- Outer link of a pipetting arm; carries the needle 140 mm from the elbow. 200 a year.
- Datum: elbow axis, and the underside of the elbow pin's 14.5 mm collar; depths go down from there.
- The pin is 9.98 mm thick and 10.9 mm long below the collar, with a flat for clocking, on the side away from the needle, centred 5.7 mm down. An M4 thread in its end takes a screw with a 12 mm washer.
- The needle's sleeve is 5.94 mm thick. Its flange, 12 mm wide, rests 3.2 mm down.
- In a crash the sleeve slides up 3 mm, until a clip on it, 28.2 mm down at rest, meets the link. An 8 mm spring above the clip needs 13 mm of length and pushes with up to 2.8 N.
- A 2 mm pin, 8.5 mm from the needle toward the elbow, stops the sleeve's board from turning.
- The elbow gives 0.25 N m, 0.5 at peak, so keep it light.

Low inertia matters more than strength here, so I mill it from aluminium bar and anodise it black.

The beam is 8 mm high and only 8 to 9 mm wide between its ends. A 2.8 N crash acts 110 mm from the elbow end of that beam: 308 N mm over 96 mm³ is 3 MPa. The tip bends about 0.05 mm.

The elbow boss is 27 mm wide and 11.2 mm high, 0.3 mm more than the pin's length. The washer therefore pulls the boss against the collar and never bottoms on the pin. An M4 set screw on the flat fixes the angle.

At the needle a 17 mm boss reaches 22 mm below the flange's seat, which leaves the clip its 3 mm. The bore is 6 mm, and opens to 8.5 mm over the lowest 10 mm to house the spring. A blind 2.05 mm hole takes the guide pin.

The part in FreeCAD (millimetres):

```python
"""Forearm. x runs from the elbow to the probe; z is the height above the bench, and the underside of the pin's collar lies at z = 304.2."""

import math
import FreeCAD as App
import Part
from FreeCAD import Vector

FOREARM = 140
ELBOW_Z = 305
FOREARM_Z = 293
PROBE_BOSS_Z = 279
PROBE_SEAT = 301
PROBE_GUIDE = 8.5
HOLDER_D = 6
SPRING_SEAT = 289


def polar(r, degrees):
    return r * math.cos(math.radians(degrees)), r * math.sin(math.radians(degrees))


def outline(corners, z):
    """A face through corners (x, y), each rounded by a third number if it has one."""
    points = [Vector(corner[0], corner[1], z) for corner in corners]
    ends = []
    for k, corner in enumerate(corners):
        at, radius = points[k], corner[2] if len(corner) > 2 else 0
        back = (points[k - 1] - at).normalize()
        on = (points[(k + 1) % len(points)] - at).normalize()
        half = back.getAngle(on) / 2
        middle = at + (back + on).normalize() * (radius / math.sin(half) - radius)
        ends.append((at + back * (radius / math.tan(half)), middle, at + on * (radius / math.tan(half))))
    edges = []
    for (start, middle, end), (following, _, _) in zip(ends, ends[1:] + ends[:1]):
        if (end - start).Length > 1e-6:
            edges.append(Part.Arc(start, middle, end).toShape())
        if (following - end).Length > 1e-6:
            edges.append(Part.LineSegment(end, following).toShape())
    return Part.Face(Part.Wire(edges))


def prism(corners, start, end):
    """An outline extruded from start to end along z."""
    return outline(corners, start).extrude(Vector(0, 0, end - start))


def rounds(d, x, start, end):
    return Part.makeCylinder(d / 2, end - start, Vector(x, 0, start))


FOREARM_SCREW_Z = FOREARM_Z + 5.5

arm = rounds(27, 0, FOREARM_Z, ELBOW_Z - 0.8)
arm = arm.fuse(prism([polar(13.5, -72), (30, -4.5, 12), (FOREARM - 32, -4, 7), (FOREARM - 22, -8.5, 3), (FOREARM, -8.5), (FOREARM, 8.5), (FOREARM - 22, 8.5, 3), (FOREARM - 32, 4, 7), (30, 4.5, 12), polar(13.5, 72)], FOREARM_Z, PROBE_SEAT))
arm = arm.fuse(rounds(17, FOREARM, PROBE_BOSS_Z, PROBE_SEAT)).removeSplitter()
arm = arm.cut(rounds(10, 0, FOREARM_Z, ELBOW_Z))
arm = arm.cut(rounds(HOLDER_D, FOREARM, PROBE_BOSS_Z, PROBE_SEAT))
arm = arm.cut(rounds(8.5, FOREARM, PROBE_BOSS_Z, SPRING_SEAT))
arm = arm.cut(rounds(2.05, FOREARM - PROBE_GUIDE, PROBE_SEAT - 6, PROBE_SEAT))
arm = arm.cut(Part.makeCylinder(2, 14, Vector(-14, 0, FOREARM_SCREW_Z), Vector(1, 0, 0)))  # M4 set screw

result = arm.removeSplitter()
Part.show(result)
```
